A toothed wheel runs along the stem and measures its length. We need the housing for its bearings, on the end of a steel swing arm.

Distances are from the wheel's middle plane along its shaft. The shaft's flange, 96 mm across, ends at 24 mm. Two sealed bearings 6005 (25 × 47 × 12 mm) sit at 36 to 48 and 78 to 90 mm, with a loose spacer between their outer rings. The shaft has a 31 mm collar beside the first one. An encoder closes the far end: its face lies at 108 mm, its 46.9 mm spigot reaches in to the second bearing, and it has four M5 screws on a 66 mm circle.

The swing arm lies beside the hub, from 33 to 82 mm, and is shaped to suit it. The wheel is pressed on with up to 1,200 N. Wet bark and dirt; 300 a year.

The wheel overhangs, so the first bearing carries twice its load: 1,200 × 84/42 = 2.4 kN. Both bearings share one straight 47 mm bore, cut in one go, so they line up.

The bore ends at 36 mm against a shoulder. There it narrows to 42 mm, which gives the outer ring a 2.5 mm step and still clears the 31 mm collar. From the other end the encoder's spigot clamps bearings and spacer, so no ring groove is needed in the housing.

I make it from thick S355 tube, 84 mm outside and 82 mm long. It stops at 26 mm, 2 mm short of the turning flange. The diameter follows from the M5 threads: on their 66 mm circle they keep about 7 mm of steel on either side.

It is welded into the arm's saddle, and the seat is bored after that, because the weld would pull it out of round.

The model, in FreeCAD:

```python
"""Wheel hub. z runs along the shaft, from 0 in the wheel's middle plane; the hub lies on the minus side, so 36 mm in the brief is z = -36."""

import math
import FreeCAD as App
import Part
from FreeCAD import Vector

LEAD_IN = 0.5
WHEEL_HUB_D, WHEEL_HUB_X, WHEEL_BEARINGS, ENCODER_CIRCLE = 84, (-108, -26), (-90, -48), 66
Z = Vector(0, 0, 1)
PITCH = {3: 0.5, 4: 0.7, 5: 0.8, 6: 1, 8: 1.25, 10: 1.5, 12: 1.75, 16: 2, 20: 2.5, 24: 3}


def polar(r, angle):
    return r * math.cos(math.radians(angle)), r * math.sin(math.radians(angle))


def ring_of(d, count, first=0):
    return [polar(d / 2, first + 360 * k / count) for k in range(count)]


def section(*corners):
    """Half the section of a turned piece from (diameter, z), and (diameter, z, chamfer)."""
    points, flat = [Vector(c[0] / 2, 0, c[1]) for c in corners], []
    for k, corner in enumerate(corners):
        if len(corner) > 2:
            for j in (k - 1, (k + 1) % len(points)):
                way = (points[j] - points[k]).normalize()
                flat.append(points[k] + way * corner[2])
        else:
            flat.append(points[k])
    return Part.Face(Part.makePolygon(flat + flat[:1]))


def drilled(body, d, depth, places, way=Z):
    """Holes that run from these places along way."""
    for place in places:
        body = body.cut(Part.makeCylinder(d / 2, depth, place, way))
    return body


def tapped(body, d, depth, places, way=Z):
    """Blind threads; the core hole goes two pitches on."""
    pitch = PITCH[d]
    body = drilled(body, d, depth, places, way)
    return drilled(body, d - pitch, depth + 2 * pitch, places, way)


BEARING_6005 = (25, 47, 12)
ENCODER_SCREWS = ring_of(ENCODER_CIRCLE, 4, 45)

(start, end), seat = WHEEL_HUB_X, WHEEL_BEARINGS[1] + BEARING_6005[2]
hub = section((BEARING_6005[1], start, LEAD_IN), (WHEEL_HUB_D, start, 1), (WHEEL_HUB_D, end, 1), (42, end, 0.5), (42, seat), (BEARING_6005[1], seat)).revolve(Vector(0, 0, 0), Z, 360)
hub = tapped(hub, 5, 12, [Vector(x, y, start) for x, y in ENCODER_SCREWS])

result = hub
Part.show(result)
```
